We need the glowing window in a toy robot's chest, 100,000 a year. It spreads the light of one 3 mm LED and must not push out or crack when the toy falls 850 mm.

Datum: x from the robot's middle, z above the table, d forward of the torso's seam.
- Window corners at d = 51.5: (±9.5, 213), (±14.3, 196), (±16.2, 190.3), (±11, 191.5). Its walls taper 2° a side, wider toward the inside.
- Chest surface on the middle line: d = 54 at z = 195, 50.5 at z = 204, 46.5 at z = 213.
- LED axis at x = 0, z = 199; its flange seats at d = 46.5.
- Two posts inside the chest at (±20, 197), tips at d = 43.9, with 1.8 mm pilots for 2.3 × 6 screws, heads 1.9 mm high.
- A sliding collar passes behind. Nothing, screw heads included, may lie nearer the seam than d = 40.2.

The piece must pass light and take a fall, so I mould it in clear blue polycarbonate. It goes in from behind. Its edge follows the window's taper with 0.12 mm of clearance. The taper alone would not hold it: it closes that gap only after 3.4 mm, when the 2.4 mm edge has already left the window. A push from inside is stopped by the two ears, which bear on the posts' tips, and the two screws hold it against a push from outside.

The face stands 0.6 mm proud of the chest, with a raised panel and a sunk mark on it. The skin behind is 2.4 mm thick, 3 mm at the panel. A 5.4 mm tube with a 3.1 mm bore holds the LED level, pointing straight forward; the face leans back about 21° there.

Two legs carry ears 1.4 mm thick to the posts. That leaves 4.6 mm of each screw in its post, two diameters. The ears' backs are at d = 42.5, so the screw heads end at d = 40.6, clear of the collar. A small lug at the top of the back takes the gate, which keeps its mark off the visible face.

The model, in build123d:

```python
"""Chest lens. It fills the chest's window from behind; on its back a tube holds the lamp, a lug takes the mould's gate, and two ears are screwed to the chest.

x and z are the brief's; y points to the robot's back and the seam lies at y = 4, so d = 4 - y."""

import math
from bisect import bisect
from itertools import accumulate
from build123d import *

def rect(a0, a1, b0, b1, radius=0):
    return [(a0, b0, radius), (a1, b0, radius), (a1, b1, radius), (a0, b1, radius)]


WALL = 1.8
DRAFT = 1.0  # skins
RIB_DRAFT = 0.6  # ribs, bosses and bores
RELIEF = 0.6  # height of panels, depth of grooves
SIDE = Plane.YZ
TOP = Plane.XY
SMALL_GRIP = 1.4  # what a 2.3 x 6 screw clamps; it leaves two diameters of thread
SMALL_CLEAR = 2.6
SEAM_Y = 4
BACK_DEPTH = 0.52
FACING = {"front": Plane((0, SEAM_Y, 0), x_dir=(1, 0, 0), z_dir=(0, -1, 0)), "back": Plane((0, SEAM_Y, 0), x_dir=(-1, 0, 0), z_dir=(0, 1, 0))}
CHEST = [(177, 50, 49, 2.3), (186, 61, 54.5, 2.1), (195, 69, 54, 2), (204, 72, 50.5, 2.1), (213, 74, 46.5, 2.3), (222, 74, 40.5, 2.4)]  # z, half width, depth, fullness
LENS = [(9.5, 213), (14.3, 196), (16.2, 190.3), (11, 191.5)]
LENS_RIM, LENS_MARK = 1.6, [(5, 202), (0, 195.5)]
LENS_LUG, LENS_LUG_FACE = rect(-2, 2, 211.4, 215), 42.5
LENS_SCREW, LENS_EAR = (20, 197), 5.4
CHEST_LAMP_Z, LAMP_SEAT = 199, 3.1  # for a 3 mm LED, held by a dab of hot melt


def tan(degrees):
    return math.tan(math.radians(degrees))


def flipped(points):
    return [(-p[0], *p[1:]) for p in reversed(points)]


def both(half):
    """A symmetric outline or set of corners from its right half."""
    return [*half, *flipped([p for p in half if p[0]])]


def outline(points, inset=0.0):
    """A closed wire through corners (a, b) or (a, b, radius), moved inward by inset."""
    flat = [Vector(p[0], p[1]) for p in points]
    sense = math.copysign(1, sum(a.cross(b).Z for a, b in zip(flat, flat[1:] + flat[:1])))
    corners = []
    for k, p in enumerate(flat):
        come, go = (p - flat[k - 1]).normalized(), (flat[(k + 1) % len(flat)] - p).normalized()
        bend = math.atan2(come.cross(go).Z, come.dot(go))
        p += Vector(0, 0, sense).cross(come + go) * (inset / (1 + come.dot(go)))
        if len(points[k]) > 2 and points[k][2]:
            radius = max(points[k][2] - inset * sense * math.copysign(1, bend), 0.2)
            leg = radius * math.tan(abs(bend) / 2)
            corners.append([p - come * leg, p + (go - come).normalized() * (radius / math.cos(bend / 2) - radius), p + go * leg])
        else:
            corners.append([p])
    edges = []
    for corner, following in zip(corners, corners[1:] + corners[:1]):
        edges += [Edge.make_three_point_arc(*corner)] if len(corner) > 1 else []
        edges.append(Edge.make_line(corner[-1], following[0]))
    return Wire(edges)


def mound(plane, points, levels, ruled=True):
    """A loft of one outline through levels (height, inset) above a plane."""
    with BuildPart(mode=Mode.PRIVATE) as body:
        loft([plane.offset(height) * Face(outline(points, inset)) for height, inset in levels], ruled=ruled, clean=False)
    return body.solid()


def prism(plane, points, start, end, draft=0.0):
    """An outline extruded from start to end; it narrows on the way by the draft angle."""
    if draft:
        return mound(plane, points, [(start, 0), (end, abs(end - start) * tan(draft))])
    with BuildPart(mode=Mode.PRIVATE) as body:
        extrude(plane.offset(start) * Face(outline(points)), amount=end - start, dir=plane.z_dir, clean=False)
    return body.solid()


def spindle(plane, at, steps):
    """A round body square to a plane, through steps (height, diameter)."""
    rim = [(0, 0, steps[0][0]), *((d / 2, 0, height) for height, d in steps), (0, 0, steps[-1][0])]
    with BuildPart(mode=Mode.PRIVATE) as body:
        revolve(Face(Wire.make_polygon(rim)), Axis.Z, clean=False)
    return plane * (Pos(*at[:2]) * body.solid())


def peg(plane, at, d, start, end, draft=0.0):
    """A pin, boss or hole of diameter d at start; it narrows toward end by the draft angle."""
    return spindle(plane, at, [(start, d), (end, d - 2 * abs(end - start) * tan(draft))])


def arch(level, lo, hi, height, fullness):
    """A section from lo to hi that rises to height; fullness 2 is half an ellipse, 5 nearly square. Its flanks lean in."""
    middle, half, lean = (lo + hi) / 2, (hi - lo) / 2, height * tan(3 * DRAFT)
    turns = [k * math.pi / 400 for k in range(401)]
    rise = [abs(math.sin(t)) ** (2 / fullness) if 0 < k < 400 else 0 for k, t in enumerate(turns)]
    fine = [Vector(middle + (half - lean * r) * math.copysign(abs(math.cos(t)) ** (2 / fullness), math.cos(t)), level, (height + 1) * r - 1)
        for t, r in zip(turns, rise)]
    run = [0, *accumulate((b - a).length for a, b in zip(fine, fine[1:]))]
    spots = [(bisect(run, s := run[-1] * k / 14) - 1, s) for k in range(1, 14)]
    points = [fine[0], *(fine[i] + (fine[i + 1] - fine[i]) * ((s - run[i]) / (run[i + 1] - run[i])) for i, s in spots), fine[-1]]
    ways = [Vector(-lean, 0, way * height).normalized() * (run[-1] / 14) for way in (1, -1)]
    return Wire([Edge.make_spline(points, ways, parameters=list(range(15)), scale=False), Edge.make_line(fine[-1], fine[0])])


def sculpt(plane, rows, wall=0.0):
    """A smooth lump on a parting plane, lofted through rows (level, lo, hi, height, fullness). With wall: the room inside it."""
    sections = []
    for k, row in enumerate(rows):
        before, after = rows[max(k - 1, 0)], rows[min(k + 1, len(rows) - 1)]
        thick = [wall * math.hypot(1, (after[i] - before[i]) / (after[0] - before[0])) for i in (1, 2, 3)]
        sections.append(arch(row[0] + wall * ((k == 0) - (k == len(rows) - 1)), row[1] + thick[0], row[2] - thick[1], row[3] - thick[2], row[4]))
    lump = Solid.make_loft(sections)
    return plane * (lump if wall > 0 else lump.split(TOP, Keep.TOP))


def pair(shape):
    return [shape, shape.mirror(SIDE)]


def chest_rows(rows, side):
    return [(z, -half, half, depth * (1 if side == "front" else BACK_DEPTH), fullness) for z, half, depth, fullness in rows]


def lens_window(gap=0.0):
    return mound(FACING["front"], both(LENS), [(41.5, gap - 0.35), (60, gap + 0.3)])


def chest_lamp_seat():
    return CHEST[3][2] - 4


plane, rows = FACING["front"], chest_rows(CHEST, "front")
with BuildPart() as lens:
    add(sculpt(plane, rows, -RELIEF) & lens_window(0.12))
    add(sculpt(plane, rows, -2 * RELIEF) & mound(plane, both(LENS[:2] + [(14, 193.6)]), [(45, LENS_RIM), (60, LENS_RIM + 0.4)]))
    add(prism(plane, both(LENS_MARK), 45, 60, -DRAFT) - sculpt(plane, rows, -0.4), mode=Mode.SUBTRACT)
    tube = peg(plane, (0, CHEST_LAMP_Z), 5.4, chest_lamp_seat(), 60, -RIB_DRAFT) - peg(plane, (0, CHEST_LAMP_Z), LAMP_SEAT, 40, 61)
    lug = prism(plane, LENS_LUG, LENS_LUG_FACE, 50)
    (x, z), half = LENS_SCREW, LENS_EAR / 2
    legs = pair(prism(plane, [(12.4, z - half), (x, z - half), (x, z + half), (11, z + half)], LENS_LUG_FACE, 56, -RIB_DRAFT) & lens_window(0.12)
        & sculpt(plane, rows))
    add(sculpt(plane, rows, WALL) - [tube, lug], mode=Mode.SUBTRACT)
    add(legs)
    ear = [(13, z - half), (x + half, z - half, 2.5), (x + half, z + half, 2.5), (12, z + half)]
    add(pair(prism(plane, ear, LENS_LUG_FACE, LENS_LUG_FACE + SMALL_GRIP, RIB_DRAFT) - peg(plane, LENS_SCREW, SMALL_CLEAR, 40, 50)))
    add(lug & lens_window(0.12).split(plane.offset(LENS_LUG_FACE + 2), Keep.BOTTOM))

result = lens.part
```
